An infrared receiver sits under the top of a toy robot's tail with its lens facing straight up, but the handset's light comes in almost level, from any side. This piece has to catch that light above the surface and send it down into the lens, which is 4.2 mm across and 2.4 mm high on a flat shoulder; with that shoulder as datum, the tail's top surface is at 1.6 mm, pierced by a 6.8 mm hole, into which the piece is glued from above. Fingers will touch it, room light should disturb the receiver as little as possible, and 60,000 are wanted each year.

Level light has to turn through 90°, so I use a mirror at 45° that needs no coating. A cone sunk into the top, 4.8 mm across and 2.4 mm deep, reflects inside the plastic. In polycarbonate light is reflected totally from about 39°, so 45° works, and it works the same from every side.

The dome is 6.6 mm across and 6 mm high, and stands 4.4 mm above the tail. The cone's whole height, from 3.6 to 6 mm, lies above the surface, where level light reaches it. Below, a bore 4.6 mm across and 2.6 mm deep fits over the lens, leaving 1 mm of plastic between its roof and the cone's tip.

It is injection moulded in a polished cavity, from PC dyed to pass only infrared. The foot has a small chamfer that leads it into the hole, and the upper outer edge is rounded by 0.6 mm for fingers.

The part in CadQuery (millimetres):

```python
"""Receiver dome. It stands 4.4 above the tail's top and passes infrared; its sunk cone turns light from all round down onto the receiver's lens."""

import cadquery as cq

PLAY = 0.2
LEAD_IN = 0.3
RECEIVER_LENS = (4.2, 2.4)
DOME_D, DOME_H, DOME_CONE = 6.6, 6, 2.4  # the light guide over the receiver's lens

bore, r = RECEIVER_LENS[0] / 2 + PLAY, DOME_D / 2
dome = (
    cq.Workplane("XZ")
    .polyline([(bore, 0), (r - LEAD_IN, 0), (r, LEAD_IN), (r - 0.1, DOME_H), (DOME_CONE, DOME_H), (0, DOME_H - DOME_CONE),
               (0, RECEIVER_LENS[1] + PLAY), (bore - 0.05, RECEIVER_LENS[1] + PLAY)])
    .close()
    .revolve(360, (0, 0, 0), (0, 1, 0))
    .faces(">Z")
    .edges(cq.selectors.RadiusNthSelector(-1))
    .fillet(0.6)
)

result = dome
```
